Design the sliding block that carries one gripper jaw. Datum: link pin axis and the rail's top face; X outward, in mm.

- Rail: 30 wide, 5 thick, groove 14 × 2.2, slot 5.5 through its floor.
- Keeper below: neck 5.1 wide, from X −11.5 to 2.6, clamped up against height 0 by M3 screws at X 0 and −8.5. The first goes on upward as the link's pin.
- Link: 10 wide, its spacer standing at 7.4, slanting 21 to 37° inward and to +Y.
- Jaw: underside at 15.2, heel at X 6.5; a sole 24 wide and ears beyond Y ±19 hang 2.6 lower. M3 screws at (−10, −5.5) and (−3, ±22).
- Shut: the shaft is at X −21.8, with a 10 wide crank at 65° to the rail. Below height 0, the frame's cheeks reach X −6.8.

Load: 50 N outward at the jaw tip, 57 up. 100 a year, untooled, near a 54 °C servo.

Tipping decides the length. With the link pulling back at 9.5 mm height, 50 N at the tip presses each end of the guide with 50 × 47 / 20.5 = 115 N. A shorter guide would be pressed harder, so block and tongue run out to X 9, 20.5 mm from the keeper's inner end.

The tongue is 13.6 mm wide, 0.2 mm a side in the groove, and forked for the keeper's neck. The skirts stand 0.6 mm off the rail, so only the tongue and the keeper's neck steer. They start at X −6.5 to miss the cheeks. The nose is bevelled to 9 mm to miss the crank.

The link swings in a recess whose floor is at 7.4. A brass insert is set there from above, on a shoulder, so the pin screw pulls it into its seat.

The jaw rests only in a bed for its sole; the ridges beside it sit 0.2 mm low. I print it in PETG, standing on its outer end, so the running faces are vertical and need no support.

The part in CadQuery (millimetres):

```python
"""Carriage. X and Y start at the link pin's axis; the rail's top face, height 0 in the brief, is at Z 40."""

import cadquery as cq
from math import asin, degrees, radians, sin

SLIDE_PLAY = 0.2  # a side, and under the rail
SNUG_PLAY = 0.1  # a side, where pieces are pushed together
RUN_CLEAR = 0.6  # between pieces that pass each other
LEAD_IN = 0.5
EDGE_BREAK = 0.4
MOUTH = 0.3  # chamfer of a screw's hole
M3_PITCH = 0.5
M3_CLOSE = 3.2
M3_PILOT = 2.55  # the screw forms its own thread
INSERT_D, INSERT_L = 4, 5
RAIL_W = 30
RAIL_TOP = 40
GROOVE_W = 14
SLOT_W = 5.5
CRANK_R = 22  # from the shaft to a crank pin
LINK_L = 37
OPEN_ANGLE = 38  # the keepers' necks reach the slots' ends
BAR_W = 10  # crank and links
CRANK_T = 5
CRANK_Z = 42.4
CARRIAGE_IN, CARRIAGE_OUT, CARRIAGE_W, CARRIAGE_H = -14, 9, 37, 15.2
SKIRT_FOOT, SKIRT_IN = 33.5, -6.5  # the skirts clear the cheeks when shut
NOSE_W, NOSE_ROOT = 9, -7.5  # its bevels clear the crank when shut
GUIDE_IN, TONGUE_H = -11.5, 1.4  # tongue and keeper run from here to the carriage's outer end
KEEPER_SCREW_X = -8.5
LUG_FOOT = 46  # takes a jaw screw
SHOULDER_H = 1
EAR_Y = 19
EAR_H = 2.6
SOLE_W = 24  # under the jaw's foot, as deep as the ears
JAW_W = 50
FOOT_OUT = 6.5
FOOT_T = 4
JAW_SCREW_X = -3
JAW_SCREW_SPAN = 44
CLAMP_AT = (-10, -5.5)  # a flush black screw clamps the foot beside the link, where a grip lifts it
CLAMP_SCREW_L = 14


def link_slant(angle):
    """Angle between a link and the rail at a crank angle."""
    return degrees(asin(CRANK_R * sin(radians(angle)) / LINK_L))


NECK_W = SLOT_W - 2 * SLIDE_PLAY
CRANK_TOP = CRANK_Z + CRANK_T
JAW_Z = RAIL_TOP + CARRIAGE_H
SOLE_Z = JAW_Z - EAR_H
REBATE_FLOOR = SOLE_Z - SLIDE_PLAY
CLAMP_PILOT_DEPTH = CLAMP_SCREW_L - FOOT_T - EAR_H + 3 * M3_PITCH
JAW_SCREWS = [(JAW_SCREW_X, side * JAW_SCREW_SPAN / 2) for side in (-1, 1)]


def from_above(z):
    """Workplane for a hole that enters downward at that level."""
    return cq.Workplane("XY", origin=(0, 0, z))


def from_below(z):
    """Workplane for a hole that enters upward at that level."""
    return cq.Workplane(cq.Plane(origin=(0, 0, z), xDir=(1, 0, 0), normal=(0, 0, -1)))


half, reach, way = CARRIAGE_W / 2, JAW_W / 2, RAIL_W / 2 + RUN_CLEAR

# Block that rides on the rail's two lands, with a skirt over each edge
carriage = (
    cq.Workplane("YZ", origin=(SKIRT_IN, 0, 0))
    .polyline([(0, RAIL_TOP), (way, RAIL_TOP), (way, SKIRT_FOOT + LEAD_IN), (way + LEAD_IN, SKIRT_FOOT), (half, SKIRT_FOOT), (half, JAW_Z), (0, JAW_Z)])
    .mirrorY()
    .extrude(CARRIAGE_OUT - SKIRT_IN)
)

# Nose, bevelled to clear the crank
nose = (
    cq.Workplane("XY", origin=(0, 0, RAIL_TOP))
    .polyline([(SKIRT_IN, 0), (SKIRT_IN, half), (NOSE_ROOT, half), (CARRIAGE_IN, NOSE_W / 2), (CARRIAGE_IN, 0)])
    .mirrorX()
    .extrude(CARRIAGE_H)
)
carriage = carriage.union(nose)

# Tongue that runs in the groove, forked to take the keeper's neck
fork_w, tongue_z = NECK_W + 2 * SNUG_PLAY, RAIL_TOP - TONGUE_H
fork = cq.selectors.BoxSelector(
    (GUIDE_IN, -fork_w / 2 - SNUG_PLAY, tongue_z - 0.01),
    (NECK_W, fork_w / 2 + SNUG_PLAY, tongue_z + 0.01),
)
tongue = (
    cq.Workplane("XY", origin=(GUIDE_IN, 0, tongue_z))
    .box(CARRIAGE_OUT - GUIDE_IN, GROOVE_W - 2 * SLIDE_PLAY, TONGUE_H, centered=(False, True, False))
    .pushPoints([(0, 0)])
    .slot2D(-2 * GUIDE_IN + fork_w, fork_w)
    .cutThruAll()
    .edges(fork)
    .chamfer(MOUTH)
)
carriage = carriage.union(tongue)

# Lugs for the jaw screws, under the foot's overhang
lug = (
    cq.Workplane("XY", origin=(0, 0, LUG_FOOT))
    .polyline([(SKIRT_IN, half), (CARRIAGE_OUT, half), (CARRIAGE_OUT - reach + half, reach), (SKIRT_IN, reach)])
    .close()
    .extrude(JAW_Z - LUG_FOOT)
)
carriage = carriage.union(lug).union(lug.mirror("XZ"))

# A shoulder and two sloping rebates place the jaw, which seats on its sole alone
shoulder = (
    cq.Workplane("XY", origin=(FOOT_OUT + SNUG_PLAY, 0, JAW_Z))
    .box(CARRIAGE_OUT - FOOT_OUT - SNUG_PLAY, CARRIAGE_W, SHOULDER_H, centered=(False, True, False))
    .edges("<X and >Z")
    .chamfer(EDGE_BREAK)
)
top = JAW_Z + SHOULDER_H
rebate = (
    cq.Workplane("YZ", origin=(CARRIAGE_IN, 0, 0))
    .polyline([(EAR_Y, REBATE_FLOOR), (reach, REBATE_FLOOR), (reach, top), (EAR_Y - top + REBATE_FLOOR, top)])
    .close()
    .extrude(CARRIAGE_OUT - CARRIAGE_IN)
)
carriage = carriage.union(shoulder).cut(rebate).cut(rebate.mirror("XZ"))

# Bed for the jaw's sole; the ridges beside it stay clear of the foot
bed, ridge = SOLE_W / 2 + RUN_CLEAR, JAW_Z - SLIDE_PLAY
sole = (
    cq.Workplane("YZ", origin=(CARRIAGE_IN, 0, 0))
    .polyline([(0, SOLE_Z), (bed, SOLE_Z), (bed + ridge - SOLE_Z, ridge), (half, ridge), (half, JAW_Z), (0, JAW_Z)])
    .mirrorY()
    .extrude(FOOT_OUT + SNUG_PLAY - CARRIAGE_IN)
)
carriage = carriage.cut(sole)

# Room for the link to swing under the jaw, from its flattest to its steepest
room_w = BAR_W + 2 * RUN_CLEAR
for slant in (link_slant(OPEN_ANGLE), link_slant(90)):
    room = (
        cq.Workplane("XY", origin=(0, 0, CRANK_TOP))
        .transformed(rotate=(0, 0, -slant))
        .center(-LINK_L / 2, 0)
        .slot2D(LINK_L + room_w, room_w)
        .extrude(JAW_Z - CRANK_TOP)
    )
    carriage = carriage.cut(room)

# Seat of the insert for the pivot screw, which clamps the keeper and then stands as a stud for the link
carriage = (
    carriage.copyWorkplane(from_below(RAIL_TOP))
    .pushPoints([(0, 0)])
    .cskHole(M3_CLOSE, M3_CLOSE + 2 * MOUTH, 90, CRANK_TOP - RAIL_TOP)
    .copyWorkplane(from_above(CRANK_TOP))
    .pushPoints([(0, 0)])
    .cskHole(INSERT_D, INSERT_D + 2 * MOUTH, 90, INSERT_L)
)

# Pilots for the keeper screw, the jaw screws and the clamp screw
carriage = (
    carriage.copyWorkplane(from_below(RAIL_TOP))
    .pushPoints([(KEEPER_SCREW_X, 0)])
    .cskHole(M3_PILOT, M3_PILOT + 2 * MOUTH, 90, CRANK_TOP - RAIL_TOP)
    .copyWorkplane(from_above(REBATE_FLOOR))
    .pushPoints(JAW_SCREWS)
    .cskHole(M3_PILOT, M3_PILOT + 2 * MOUTH, 90)
    .copyWorkplane(from_above(SOLE_Z))
    .pushPoints([CLAMP_AT])
    .cskHole(M3_PILOT, M3_PILOT + 2 * MOUTH, 90, CLAMP_PILOT_DEPTH)
)

result = carriage
```
